- Carries a twin wafer robot in a process tool; 60 a year.
- Datum: top face, midway between the robots' axes, which stand at x 0, y ±225 mm.
- Tool seat: x -135 to 195, y ±400, with a 25 mm ledge under the whole rim. M8 screws at x -70 and 125, y ±384.
- Below hang two uprights, each 12 mm thick and 244 long, at x ±42. M6 threads in their top edges at y ±36.5 and ±85. They carry up to 190 N.
- Each robot's drive is lowered through the deck. From its axis it needs 83.8 mm to both sides and toward the deck's end, and 96.7 toward the middle.
- A 260 mm disc on each axis must hide the opening.
- Sag at the uprights: 0.1 mm or less.
- Clean air; the top is wiped with isopropanol.

The seat fixes the outline at 800 x 330 mm, so thickness and openings are mine. Between the openings a strip 256 mm wide bridges the 280 mm between ledges. At 12 mm thick it sags 190 x 280³ / (48 x 69,000 x 36,864) = 0.03 mm. At 6 mm it would sag 0.27 mm.

Each opening is 170 mm wide and runs from 84 mm on the end side of the axis to 97 mm on the middle side, which just passes the drive. Its corners have a 6.5 mm radius. That suits a cutter, and keeps the farthest corner 126 mm from the axis, safely under the disc.

I mill it from 6061 plate of finished thickness, so the large faces need no cutting, and anodise it for wiping. The eight M6 screws are countersunk to leave no heads that catch dirt. The four tool holes are 10 mm, which gives the M8 screws room to align the deck.

The part in CadQuery (millimetres):

```python
"""Deck. The origin lies in the underside, midway between the robots' axes; the top face, the brief's datum, is at z = 12."""

import cadquery as cq

CLEAR = {2: 2.4, 3: 3.4, 4: 4.5, 5: 5.5, 6: 6.6}
COUNTERSINK = {3: 6.5, 4: 8.96, 5: 10.8, 6: 12.8}  # the highest head does not stand proud
PLATE = 12
DECK_X = (-135, 195)
DECK_LENGTH = 800
AXIS_Y = 225
OPENING_WIDTH, OPENING_Y = 170, (-84, 97)
HOST_HOLE, HOST_HOLES = 10, [(x, s * 384) for x in (-70, 125) for s in (-1, 1)]
FOOT_WIDTH = 96
UPRIGHT_X = (FOOT_WIDTH - PLATE) / 2
UPRIGHT_SCREWS_Y = (-85, -36.5, 36.5, 85)
UPRIGHT_SCREWS = [(s * UPRIGHT_X, y) for s in (-1, 1) for y in UPRIGHT_SCREWS_Y]
DECK_SCREW = 6

opening_centre = AXIS_Y - sum(OPENING_Y) / 2
openings = (
    cq.Workplane("XY")
    .pushPoints([(0, -opening_centre), (0, opening_centre)])
    .rect(OPENING_WIDTH, OPENING_Y[1] - OPENING_Y[0])
    .extrude(PLATE)
    .edges("|Z")
    .fillet(6.5)
)

deck = (
    cq.Workplane("XY", origin=(DECK_X[0], 0, 0))
    .box(DECK_X[1] - DECK_X[0], DECK_LENGTH, PLATE, centered=(False, True, False))
    .cut(openings)
    .faces(">Z")
    .workplane(origin=(0, 0, PLATE))
    .pushPoints(UPRIGHT_SCREWS)
    .cskHole(CLEAR[DECK_SCREW], COUNTERSINK[DECK_SCREW], 90)
    .faces(">Z")
    .workplane(origin=(0, 0, PLATE))
    .pushPoints(HOST_HOLES)
    .hole(HOST_HOLE)  # for the host tool's M8 screws
)

result = deck
```
